Please design the cooler for a drone's four-channel motor controller. Datum: the centre of the cooler's underside, y along the air flow, z up. The controller lies below. Four collars, 5.5 mm across, end at z 0 on a 30.5 mm square; M3 button-head screws (heads 5.7 mm) come from above through them into the frame. The transistors' tops are at z −0.8, and a thermal pad of 23 x 34 mm, 1 mm thick, fills the gap. A 25 mm fan blows along y. Motor and supply leads stand at x ±19.6 and a cable crosses at z 14, so stay inside both. Allow for 5 W in hover, about 3% of the aircraft's 170 W, and keep the rise above the air below 50 K. Some drizzle may get past the intake screen. We need 200 a year.

The collars set the height, so the underside only has to be flat: it squeezes the pad from 1 to 0.8 mm. I mill the sink from 6061 plate, which at 200 a year needs no extrusion die, and anodise it all over against damp.

The base is 37.5 mm square and 1.5 mm thick. Five fins, 1 mm thick and 8 mm high, run the full length along the air flow. At 5.4 mm pitch they leave 4.4 mm gaps, wide enough for a stiff cutter. The outer fins end at x ±11.3 and the screw heads begin at 12.4, so one more fin on each side would land on the heads.

The exposed area is about 4,400 mm². At an assumed 30 W/m²K, 5 W gives 5 / (30 × 0.0044) = 38 K, to be confirmed by measurement. The total height of 9.5 mm stays well under the cable.

The part in build123d (millimetres):

```python
"""Heat sink."""

from functools import cache
from build123d import *

SIDES = (1, -1)
CLEAR = {1.6: 1.8, 2: 2.2, 2.5: 2.7, 3: 3.2}


def both(*points):
    """Each point and its mirror image across the centre plane."""
    return [(side * p[0], *p[1:]) for p in points for side in SIDES]


def square(width, depth, centre=(0, 0)):
    return both((width / 2, centre[1] - depth / 2), (width / 2, centre[1] + depth / 2))


STACK = 30.5
SINK_BASE = 1.5
SINK_H = 9.5
SINK_FINS = 5
FIN_T = 1
FIN_PITCH = 5.4


def rect(u0, u1, v0, v1, r=0):
    with BuildSketch() as sketch:
        with Locations(((u0 + u1) / 2, (v0 + v1) / 2)):
            RectangleRounded(abs(u1 - u0), abs(v1 - v0), r) if r else Rectangle(abs(u1 - u0), abs(v1 - v0))
    return sketch.sketch


def tile(width, height, r=0, at=(0, 0)):
    return rect(at[0] - width / 2, at[0] + width / 2, at[1] - height / 2, at[1] + height / 2, r)


def circles(d, at=((0, 0),), bore=0):
    with BuildSketch() as sketch:
        with Locations(*[tuple(p[:2]) for p in at]):
            Circle(d / 2)
            if bore:
                Circle(bore / 2, mode=Mode.SUBTRACT)
    return sketch.sketch


def pad(sketch, axis, start, end, on=Location(), mode=Mode.ADD):
    """Extrudes along x (sketch in y, z), y (sketch in x, z) or z (sketch in x, y)."""
    low, high = sorted((start, end))
    plane = {"x": Plane.YZ.offset(low), "y": Plane.XZ.offset(-high), "z": Plane.XY.offset(low)}[axis]
    place = on * plane.location
    return extrude(sketch.moved(place), high - low, dir=Plane(place).z_dir, mode=mode)


def cut(sketch, axis, start, end, on=Location()):
    return pad(sketch, axis, start, end, on, Mode.SUBTRACT)


@cache
def make_heat_sink():
    holes = square(STACK, STACK)
    with BuildPart() as sink:
        pad(tile(STACK + 7, STACK + 7, 3.5), "z", 0, SINK_BASE)
        for k in range(SINK_FINS):
            pad(tile(FIN_T, STACK + 7, at=((k - SINK_FINS // 2) * FIN_PITCH, 0)), "z", SINK_BASE, SINK_H)
        cut(circles(CLEAR[3], holes), "z", 0, SINK_BASE)
    return sink.part


result = make_heat_sink()
```
